- It holds the lower end of a cable that hangs beside a forklift's mast, and rises with the mast's inner upright.
- Datum: the inner upright's outer side face, and its front face.
- The cable is 7 mm thick. It comes down from a pulley 110 outboard of the side face and 50 behind the front face, and is gripped 30 behind the front face, 280 above the upright's lower end. At full lift the pulley's axle is still 190 above the clamp.
- A bought clamp grips it: 54 wide, 30 high and 20 deep, with the cable in the middle of its depth. Two M6 screws, 38 apart across the mast, pass through it.
- The clamp must slide 50 mm up and down to tension the cable, which pulls with up to 200 N.
- The next upright stands from 3 to 47 outboard, with its front 25 behind the front face. The inner upright slides past it by 1,650 mm, and nothing may touch.
- The outermost upright stands from 50 to 94 outboard, with its front 50 behind the front face. The inner upright slides past it by 3,300 mm, and nothing may touch here either.
- 60 a year, indoors.

The clamp's depth places the arm. The cable's middle is 10 mm from the clamp's back, so the arm's rear face lies 20 behind the upright's front. That leaves 5 mm to the neighbouring upright as the two slide past each other. The clamp, behind the arm, reaches 40 behind the front and passes the outermost upright with 10 mm to spare, so the screws go in from behind and their nuts sit in front of the arm. The cable is drawn 20 mm forward of its pulley's strand; at full lift it slants by 6°, in the pulley's own plane, and so stays in the groove.

A flat plate is enough: 142 long, 80 high and 8 thick, laser-cut from S355. Its end is welded to the upright's side, along the full 80 mm. The cable's 200 N × 110 mm = 22 Nm gives under 3 N/mm² in the plate. At full lift the slant also pulls the arm backward with 21 N, and these 2.3 Nm, across the plate's 8 mm, add under 3 N/mm² more. So the slots set its height and not the load.

Two upright slots, 6.6 wide and 38 apart, let the M6 screws travel 50 mm. They are 56.6 long overall and leave 11.7 mm of plate above and below. The free corners are rounded to 8.

The part in CadQuery (millimetres):

```python
"""Cable arm, drawn in its place on the truck: x runs forward, y to the left and z up from the floor, with the mast lowered.
The arm is on the right, so outboard is -y. The inner upright's outer side face lies at y = -206, its front face at x = 1287 and its lower end at z = 110."""

import cadquery as cq

CLEAR = {3: 3.4, 4: 4.5, 5: 5.5, 6: 6.6, 8: 9, 10: 11, 12: 13.5, 16: 17.5, 20: 22, 24: 26}
CHANNEL_D = 120
MAST_X = 1117
MAST_HALF = 300
STAGGER, NEST = 25, 47  # each stage stands so far ahead of the last, and so far inside it
MIDDLE_X = MAST_X + STAGGER
INNER_HALF = MAST_HALF - 2 * NEST
CABLE_PULLEY_Y = -316

CLAMP_PLATE_T = 8
TENSION_SLOT = 50
ARM_CLAMP_Z, LINE_ARM_X = 390, MIDDLE_X + CHANNEL_D + 5


def clamp_plate(x, t, root, tip, z0, z1, screws):
    """A plate across the mast that carries a line clamp."""
    return (
        cq.Workplane("YZ", origin=(x, 0, 0))
        .moveTo((root + tip) / 2, (z0 + z1) / 2)
        .rect(abs(tip - root), z1 - z0)
        .extrude(t)
        .edges("|X and <Y")
        .fillet(8)
        .pushPoints(screws)
        .slot2D(TENSION_SLOT + CLEAR[6], CLEAR[6], 90)
        .cutThruAll()
    )


tip = CABLE_PULLEY_Y - 32
screws = [(CABLE_PULLEY_Y + dy, ARM_CLAMP_Z) for dy in (-19, 19)]

root, z0, z1 = -INNER_HALF, ARM_CLAMP_Z - 40, ARM_CLAMP_Z + 40

result = clamp_plate(LINE_ARM_X, CLAMP_PLATE_T, root, tip, z0, z1, screws)
```
